To tune the microwave line we slide a reflecting plunger along a WR340 guide, 86.36 x 43.18 mm inside. Datum: the guide's closed end, z inward along its axis.

The plunger's middle stands at z 115 and travels 43.5 mm each way. The guide is free from z 6 to 235. An M8 spindle turns in place; its thread runs from z 17.5 to its tip at z 120, and the tip must never show on the wave's side. A 4 mm stop screw at z 115, in the middle of one narrow wall, reaches 4 mm in and must limit the travel both ways; it may be hit with 310 N.

Metal must not touch the walls. The plunger slides on PTFE discs, 8.1 x 3 mm, whose faces run 0.05 mm clear. The power is 6 kW at 2.45 GHz, with a guide wavelength of 173 mm. Twelve a year, please.

Without wall contact the plunger must hold the wave back by its shape. I mill a 6061-T6 block, 85.36 x 42.18 x 100 mm, which leaves 0.5 mm all round. Both broad sides are cut back to a 24 mm waist over 43 mm, a quarter of the 173 mm guide wave. These chokes hold back what enters the gap.

The length hides the spindle: at the outer stop the front face is at 115 − 43.5 + 50 = 121.5, 1.5 mm beyond the tip. The M8 thread fills the outer 20 mm and the rest is bored 9 mm clear. At the inner stop 11.5 mm of thread still engage.

A slot 91 x 5 mm in one narrow side gives the 4 mm screw its 87 mm of travel, with 1 mm left under the tip.

Twelve pockets for the discs lie in two rows 72 mm apart, so the plunger cannot tilt onto the walls.

The part in CadQuery (millimetres):

```python
"""Short plunger. The origin is its middle; z points outward, to the guide's closed end, against the z of the brief."""

import cadquery as cq

CLEAR = {3: 3.4, 4: 4.5, 5: 5.5, 6: 6.6, 8: 9}
GUIDE_A = 86.36
GUIDE_B = 43.18
PLUNGER_L = 100
PLUNGER_TRAVEL = 43.5
CHOKE_L = 43
CHOKE_WAIST = 24
SPINDLE_D = 8
PLUNGER_GAP = 0.5
PAD_D = 8
PAD_T = 3
STOP_SLOT = 5

piece = cq.Workplane("XY").box(GUIDE_A - 2 * PLUNGER_GAP, GUIDE_B - 2 * PLUNGER_GAP, PLUNGER_L)

for side in (-1, 1):  # quarter-wave chokes
    choke = (
        cq.Workplane("XY", origin=(0, side * (GUIDE_B + CHOKE_WAIST) / 4, 0))
        .box(GUIDE_A, (GUIDE_B - CHOKE_WAIST) / 2, CHOKE_L)
    )
    piece = piece.cut(choke)

# for the stop screw
stop_slot = (
    cq.Workplane("YZ", origin=(-GUIDE_A / 2, 0, 0))
    .slot2D(2 * PLUNGER_TRAVEL + 4, STOP_SLOT, 90)
    .extrude(STOP_SLOT)
)
piece = piece.cut(stop_slot)

for side in (-1, 1):  # pads: their faces run 0.05 clear of the guide
    broad_pads = (
        cq.Workplane("XZ", origin=(0, side * (GUIDE_B / 2 - 0.05), 0))
        .rarray(2 * 28, 2 * 36, 2, 2)
        .circle(PAD_D / 2)
        .extrude(side * PAD_T)
    )
    narrow_pads = (
        cq.Workplane("YZ", origin=(side * (GUIDE_A / 2 - 0.05), 0, 0))
        .pushPoints([(-12, -36), (12, 36)])
        .circle(PAD_D / 2)
        .extrude(-side * PAD_T)
    )
    piece = piece.cut(broad_pads).cut(narrow_pads)

bottom = cq.Workplane("XY", origin=(0, 0, -PLUNGER_L / 2))
spindle = bottom.circle(SPINDLE_D / 2).extrude(PLUNGER_L)
clearance = bottom.circle(CLEAR[SPINDLE_D] / 2).extrude(PLUNGER_L - 20)
piece = piece.cut(spindle).cut(clearance)

result = piece
```
